This piece carries a commutator's 24 copper bars, insulates them, and seats them on the rotor. We need 200,000 a year.

Zero is the nose of the bars' wire hooks; sizes in mm.
- Bars, 15 degrees apart, run from 1.1 to 18. Their feet reach in to radius 6.95, with a dovetail neck at 9.6. The brush track has radius 11 and starts at 5. Gaps between bars must stay open below it.
- Two rings, radii 9 to 10, lie round the feet at 1.6 to 3.1 and 16 to 17.5. They take most of the bars' pull, 120 N each at 36,000 rpm.
- The seat is an insulating sleeve of 11.55 h7, from 1.5 to 21.8, with a shoulder 13.8 across at -1.5. A dog on it, 1.9 wide and long, must lie midway between two bars.
- Winding leads rise from radius 7.4 at -2.3 to 10.6 at 0.9.
- A bearing stands at 23.3. Copper reaches 120 °C or more.

Bars and rings have to be locked in exact places, so the body is moulded round them. Phenolic (bakelite) stays hard at the copper's temperature and insulates; transfer moulding fills the narrow places between the feet.

The bore is reamed to 11.5 H7, for 0.014 to 0.05 mm of press on the sleeve. A whole wall of 1.2 mm remains between it and the feet.

Outside, the body stops at a radius of 10.15 to 10.28, at least 0.7 below the track, so the brushes meet copper only and the gaps stay open. It just covers the undersides of the bars' heads. The surface is drafted both ways from the start of the track, where the mould parts.

The nose is a cone from radius 6.9 to 10.15 that stays under the rising leads. A slot in it, 2 wide and 2 deep, takes the dog. At the other end the body runs 1.2 mm past the bars and covers the rear ring.

The model, in FreeCAD:

```python
"""Commutator body. Moulded round bars and rings. It stays below the brush track; its nose lies under the leads, and is slotted for the dog."""

import FreeCAD as App
import Part
from FreeCAD import Vector
from math import cos, radians, sin

EDGE = 0.5
PLAY = 0.1
SLOTS = 12
SLOT_PITCH = 360 / SLOTS
COLLAR_D = 13.8
SEAT_D = 11.5
DOG_W, DOG_L = 2, 2  # the slot for the dog on the sleeve's shoulder, which times the commutator to the winding
BARS = 24
COMM_D = 22
SKIM = 0.2
BAR_PITCH, BAR_ARC, BAR_R = 360 / BARS, 12.5, COMM_D / 2 + SKIM
BAR_START, TRACK_START, BAR_END = 1.1, 5, 18
BODY_NOSE, BODY_END, BODY_R, BODY_DRAFT = -1.5, 19.2, 10.15, 0.13
HEAD_R, WAIST_R, WAIST_W, FOOT_TOP, FOOT_R, FOOT_W = 10.1, 9.6, 0.7, 9.1, 6.95, 1.2  # the bar's dovetail
HORN_R, RING_T, RING_W = 9, 1, 1.5  # a groove in each end of the bars takes a ring, which goes round the horns of their feet
GROOVE_W, GROOVE_L = RING_T + PLAY / 2, RING_W + EDGE
RINGS_AT = BAR_START + GROOVE_L - RING_W, BAR_END - GROOVE_L
SPAN = 5
BRUSH_ANGLE, ADVANCE = 90, 22.5  # the grinder's brushes stand square to its poles, and a coil reverses a bar and a half before neutral
TIMING = BRUSH_ANGLE - ADVANCE  # from a coil to its hooks; the rotor turns clockwise, seen from the commutator
NOSE_ANGLE = SPAN * SLOT_PITCH / 2
FIRST_BAR = NOSE_ANGLE + TIMING - BAR_PITCH


def polar(r, angle):
    return r * cos(radians(angle)), r * sin(radians(angle))


def make_tube(inner_r, outer_r, length):
    return Part.makeCylinder(outer_r, length).cut(Part.makeCylinder(inner_r, length))


def make_commutator_bar():
    """Its foot reaches under both rings."""
    side = [polar(BAR_R, BAR_ARC / 2), polar(HEAD_R, BAR_ARC / 2), (WAIST_R, WAIST_W / 2), (FOOT_TOP, FOOT_W / 2), (FOOT_R, FOOT_W / 2)]
    other_side = [(x, -y) for x, y in reversed(side)]
    points = [Vector(x, y, BAR_START) for x, y in side + other_side]
    bar = Part.Face(Part.makePolygon(points + points[:1])).extrude(Vector(0, 0, BAR_END - BAR_START))
    groove = make_tube(HORN_R, HORN_R + GROOVE_W, GROOVE_L)
    for z in (BAR_START, BAR_END - GROOVE_L):
        bar = bar.cut(groove.translated(Vector(0, 0, z)))
    return bar


def make_reinforcing_ring():
    """Holds the bars inward at speed, by the horns of their feet."""
    return make_tube(HORN_R, HORN_R + RING_T, RING_W)


bore, bar, ring = SEAT_D / 2, make_commutator_bar(), make_reinforcing_ring()
profile = [Vector(r, 0, z) for r, z in (
    (bore, BODY_NOSE + EDGE), (bore + EDGE, BODY_NOSE), (COLLAR_D / 2, BODY_NOSE), (BODY_R, BAR_START),
    (BODY_R + BODY_DRAFT, TRACK_START), (BODY_R, BODY_END), (bore, BODY_END))]
body = Part.Face(Part.makePolygon(profile + profile[:1])).revolve(Vector(0, 0, 0), Vector(0, 0, 1), 360)
dog_slot = Part.makeBox(DOG_W, BODY_R, DOG_L, Vector(-DOG_W / 2, 0, BODY_NOSE))
body = body.cut(dog_slot)
for i in range(BARS):
    body = body.cut(bar.rotated(Vector(0, 0, 0), Vector(0, 0, 1), FIRST_BAR + i * BAR_PITCH))
for z in RINGS_AT:
    body = body.cut(ring.translated(Vector(0, 0, z)))

result = body.removeSplitter()
Part.show(result)
```
